A toy robot's forearm is made of two halves that close on a flat face round a flat tongue. This is the half toward the body. The datum is the elbow axis at the joint face.

Neighbours:
- Tongue: reaches 2.1 mm into this half. Its eye has a 3.4 mm radius, plus a nose of 3.5 mm radius centred 1 mm ahead. Its straight edges, behind the elbow, stand 40 degrees above and 60 below the arm's line.
- Outer half: a 3.5 mm pin on the axis ends 2.1 mm inside this half, with a pilot for a 1.7 x 6 mm screw. A 1.6 mm dowel, 1.6 mm long, stands 15.1 mm ahead. Its claw is centred 20.8 mm ahead: 14.2 mm outside, 6.6 mm bore, 3.9 mm mouth.

Motion: 25 degrees up, 5 down, then a firm stop. A ring in the outer half presses the tongue against this one.

Load: 9.3 N any way at the claw's tip, 25.9 mm ahead; 13 N there against the elbow's stops.

The same piece must fit both arms, 400,000 a year.

To fit both arms the half has to be the same above and below its line. The tongue's edges aren't, and that gives the uneven travel for free: a mouth cut at 65 degrees both ways meets them after 25 degrees up and 5 down.

The pocket for the tongue is exactly 2.1 mm deep, with no side play, because the ring pushes the tongue against its floor. The outer half's pin seats on the same floor. The screw's head sits 3.3 mm from the joint face, which leaves 1.2 mm of ABS under it and 2.7 mm of screw beyond the joint face, all inside the pin and its root.

The claw's half is 3.5 mm thick and 3.8 mm wide round the bore. The finger leaves the arm about 4 mm behind the bore's middle, 9.1 mm from the load. If it took the 13 N alone, it would see about 14 MPa there as a straight bar, and about 19 MPa at the bore's edge because it is curved, before the edges are rounded. ABS yields at about 40 MPa.

A 1.8 mm hole takes the dowel and keeps the claws in line. Everything opens along the mould's pull.

CAD program (CadQuery, mm):

```python
"""Inner forearm."""

import math
import cadquery as cq

DRAFT = 1
PLAY = 0.1  # a side, between mouldings that sit in each other
RING_CORD, RING_SQUEEZE = 1, 0.25  # the O-ring in the outer half, which brakes the elbow
LIFT_UP = 25
TONGUE = 4.2
TONGUE_R = 3.4
MOUTH = 65
TONGUE_NOSE, NOSE_R = 1, 3.5  # the eye is thicker in front of the pin: centre and radius of its nose
RING_FLOOR = TONGUE / 2 + RING_CORD - RING_SQUEEZE
ARM_SCREW = 1.7
ARM_SEAT = 3.3
FOREARM = [(-15.6, 4.2), (-3.4, 7.3), (-1.3, 7.3), (2.7, 3.2), (4, 1.2)]  # y, z about the elbow
FOREARM_SIDE = [(-15.6, 2.2), (-2, 5.5), (-0.6, 5.4), (2.6, 3), (3.8, 1.1)]
FOREARM_PLATE = [(-15.6, 1.2), (-0.4, 4.8), (2.4, 3), (3.6, 1.1)]
FOREARM_X, FOREARM_SLOPE = (1.9, 4, 4.8), 0.075  # half widths of back, side and plate at the elbow; they narrow toward the claw
CLAW_Y, CLAW_R, CLAW_BORE, CLAW_GAP, CLAW_WIDE, CLAW_SEAM = -20.8, 7.1, 3.3, 3.9, 7, 0.3
DOWEL, DOWEL_Y = 1.6, CLAW_Y + CLAW_R - 1.4


def outward(x):
    return cq.Workplane("YZ").workplane(offset=x)


def polar(r, degrees):
    return r * math.cos(math.radians(degrees)), r * math.sin(math.radians(degrees))


def above_and_below(points):
    return [*points, *((u, -v) for u, v in reversed(points) if v)]


def sector(r, start, end):
    """A slice of a disc between two angles."""
    return (
        cq.Workplane("YZ")
        .lineTo(*polar(r, start))
        .threePointArc(polar(r, (start + end) / 2), polar(r, end))
        .close()
    )


def forearm_hollows(outer):
    """The tongue's room with its mouth, and the coring; the outer half has the side play and the ring's seat"""
    room = (
        cq.Sketch()
        .circle(TONGUE_R + 2 * PLAY)
        .push([polar(-TONGUE_NOSE, s * LIFT_UP) for s in (1, -1)])
        .circle(NOSE_R + 2.5 * PLAY)
        .reset()
        .clean()
    )
    mouth = sector(7, -MOUTH, MOUTH).extrude(TONGUE / 2 + 2 * PLAY * outer)
    coring = (
        cq.Workplane("YZ")
        .polyline(above_and_below([(-12.2, 3), (-6, 4.6)]))
        .close()
        .extrude(2, taper=25)
    )
    return (
        cq.Workplane("YZ")
        .placeSketch(room)
        .extrude(RING_FLOOR if outer else TONGUE / 2)
        .union(mouth)
        .union(coring)
    )


def forearm_half(outer):
    """What both halves share: about the elbow, pointing to -y, with the joint face on x = 0."""
    def section(points, half):
        return cq.Wire.makePolygon(
            [cq.Vector(half + FOREARM_SLOPE * y * half / FOREARM_X[2], y, z) for y, z in above_and_below(points)],
            close=True,
        )

    back, side, plate = FOREARM_X
    claw = (
        cq.Sketch()
        .push([(CLAW_Y, 0)])
        .circle(CLAW_R)
        .circle(CLAW_BORE, mode="s")
        .reset()
        .push([(CLAW_Y - (CLAW_R + 1) / 2, 0)])
        .rect(CLAW_R + 1, CLAW_GAP, mode="s")
        .reset()
        .clean()
        .vertices(cq.selectors.BoxSelector((CLAW_Y - CLAW_R - 1, -CLAW_GAP, -1), (CLAW_Y, CLAW_GAP, 1)))
        .fillet(1)
        .reset()
    )
    body = cq.Solid.makeLoft(
        [
            section([(y + 0.05 * (y > 0), z + 0.05) for y, z in FOREARM], 0),
            section(FOREARM, back),
            section(FOREARM_SIDE, side),
        ],
        True,
    )
    cover = cq.Solid.makeLoft(
        [
            section(FOREARM_PLATE, side - 0.3),
            section([(y - 0.4 * (y > 0), z - 0.4) for y, z in FOREARM_PLATE], plate),
        ],
        True,
    )
    return (
        cq.Workplane("YZ")
        .placeSketch(claw)
        .extrude(CLAW_WIDE / 2, taper=DRAFT)
        .faces(">X").edges().fillet(0.8)
        .faces("<X").edges().chamfer(CLAW_SEAM)
        .union(cq.Workplane(obj=body))
        .union(cq.Workplane(obj=cover))
        .cut(forearm_hollows(outer))
    )


half = (
    forearm_half(outer=False)
    .cut(outward(ARM_SEAT).circle(1.75).extrude(3))
    .cut(outward(0).circle(ARM_SCREW / 2 + PLAY).extrude(ARM_SEAT))
    .cut(outward(0).center(DOWEL_Y, 0).circle(DOWEL / 2 + PLAY).extrude(2))  # the dowel's hole
)

result = half
```
